Please connect a small servo motor to the back of the reducer that turns a robot's tool.

All depths run backwards from the rear face of the reducer's flange. The flange is 73 mm across, with six M4 screws on a 65 mm circle. They pass on into the wrist casting and clamp your piece between the two. The casting has a 73 mm bore with a flat seat 3 mm deep, and behind that a 57 mm bore. The reducer has a register 38 mm across and 1.4 mm high.

The motor's face must lie at 8 mm, so that its shaft reaches the bottom of the reducer's hub. It has a pilot 30 mm across and 2.5 mm high, and four M3 threads, 8 mm deep, on a 46 mm circle. A seal on its shaft keeps grease out of the motor. The motor is screwed on before the reducer goes on.

Peak torque at the reducer is 10.5 N m. Grease must not leak out. Volume: 200 a year.

The motor's shaft runs directly in the reducer, so pilot and register must be in line. A turned ring of 6061 has both: a 38 mm recess, 1.5 mm deep, on one side, and a 30 mm bore for the motor on the other.

Its rim is 72.8 mm across and 3 mm thick, and fills the casting's step. The six M4 screws clamp it there, so the reducer's 10.5 N m passes by friction and the ring needs no threads. The middle is 56 mm across and 8 mm thick, and goes into the 57 mm bore.

The motor's screws enter from the reducer's side. Their heads are sunk 3.5 mm, below the joint face, which leaves 4.5 mm under them. An M3 × 10 screw then has 5.5 mm in the motor.

These sinks start 1 mm outside the register, just where an O-ring would lie. Both faces are therefore sealed with liquid gasket.

The part in CadQuery (millimetres):

```python
"""J6 motor adapter. z runs backwards from the front face of the reducer's flange; its rear face, where the depths start, is at z = 7."""

import cadquery as cq

CLEARANCE = {3: 3.4, 4: 4.5}
LEAD_IN = 0.5
J6_GEAR = {"flange": 73, "thick": 7, "circle": 65, "screw": 4, "rear": 38}
REGISTER = 1.5
J6_SERVO = {"pilot": 30, "circle": 46, "screw": 3}
CAP_FLANGE = 3
HOUSING_D = 56
ADAPTER_T = 8
ADAPTER_SINK = (6, 3.5)

back, rim = J6_GEAR["thick"], J6_GEAR["flange"] - 0.2
base = cq.Workplane("XY", origin=(0, 0, back))
flange_spots = base.polarArray(J6_GEAR["circle"] / 2, 0, 360, 6)
servo_spots = base.polarArray(J6_SERVO["circle"] / 2, 45, 360, 4)

adapter = (
    base.circle(rim / 2).extrude(CAP_FLANGE)
    .faces(">Z").edges().chamfer(LEAD_IN)
    .union(base.circle(HOUSING_D / 2).extrude(ADAPTER_T))
    .cut(base.circle(J6_SERVO["pilot"] / 2).extrude(ADAPTER_T))
    .cut(base.circle(J6_GEAR["rear"] / 2).extrude(REGISTER))
    .faces("<Z").edges().chamfer(0.3)
    .faces(">Z").edges().chamfer(LEAD_IN)
)
adapter = (
    adapter
    .cut(flange_spots.circle(CLEARANCE[J6_GEAR["screw"]] / 2).extrude(CAP_FLANGE))
    .cut(servo_spots.circle(CLEARANCE[J6_SERVO["screw"]] / 2).extrude(ADAPTER_T))
    .cut(servo_spots.circle(ADAPTER_SINK[0] / 2).extrude(ADAPTER_SINK[1]))
)

result = adapter
```
